An underwater vehicle needs a little more lift amidships, at least 2.5 N in fresh water from each of two blocks, down to 100 m. Each block stands on a deck rail 20 mm wide. Use the rail's top face and outer side as datums. Fore and aft, there are 96 mm between a post and the lifting bail's leg. Inboard, a power cable runs with its near side 53 mm from the rail's outer side. A flat upright bar, 14 mm wide, is fixed to the rail's outer side, with a 5.5 mm hole 51 mm above the rail's top, 58 mm aft of the post. It is the only thing that holds the block. Ten a year.

Lift without crushing at depth means rigid closed-cell foam; at 240 kg/m³ each litre lifts 0.76 kg. I need about a third of a litre and have a narrow bay, so I build upward: 80 mm long, 48 thick and 101 high. That is 0.38 litres after rounding, and 2.8 N.

The length leaves 8 mm to the post and to the bail. The thickness leaves 5 mm to the power cable, and the outer face lies flush with the rail, flat against the bar.

One 7 mm hole runs through the thickness at the bar's hole, with clearance for an M5 screw and a large washer inboard. The rail below keeps the block from turning. It is routed from block; the outline's corners are rounded 7 mm and face edges 5, which resist chipping and hold paint.

CAD program (OpenSCAD, mm):

```openscad
// Mid float, lying flat: x points aft, y up and z through the thickness.
//
// The origin is the middle of one large face, 48 aft of the post and 50.5 above the rail's top.

$fn = 96;

RAIL = 20;
HALF = RAIL / 2;
TRACK = 120;
DECK_Z = 150;
SIDE_X = TRACK + HALF;
DECK_TOP = DECK_Z + HALF;
FLOAT_EDGE = 5;
FLOAT_CORNER = 7;
FLOAT_HOLE = 7;
MID_FLOAT = [[82, SIDE_X], [458, 538], [DECK_TOP, 261]];
MID_STRAP_Y = 508;
MID_BOLT_Z = 211;
eps = 0.01;

function middle(spans) = [for (span = spans) (span[0] + span[1]) / 2];
function extent(spans) = [for (span = spans) span[1] - span[0]];

// upright corner post with its top and bottom rims rounded
module corner_post(thickness) {
    rotate_extrude()
        intersection() {
            translate([0, FLOAT_EDGE])
                offset(r = FLOAT_EDGE)
                    square([FLOAT_CORNER - FLOAT_EDGE, thickness - 2 * FLOAT_EDGE]);
            square([FLOAT_CORNER + 1, thickness]);
        }
}

module foam_block(length, width, thickness, holes = []) {
    difference() {
        hull()
            for (sx = [-1, 1], sy = [-1, 1])
                translate([sx * (length / 2 - FLOAT_CORNER), sy * (width / 2 - FLOAT_CORNER), 0])
                    corner_post(thickness);
        for (at = holes)
            translate([at[0], at[1], -eps])
                cylinder(d = FLOAT_HOLE, h = thickness + 2 * eps);
    }
}

size = extent(MID_FLOAT);
centre = middle(MID_FLOAT);

foam_block(
    length = size[1],
    width = size[2],
    thickness = size[0],
    holes = [[MID_STRAP_Y - centre[1], MID_BOLT_Z - centre[2]]]
);
```
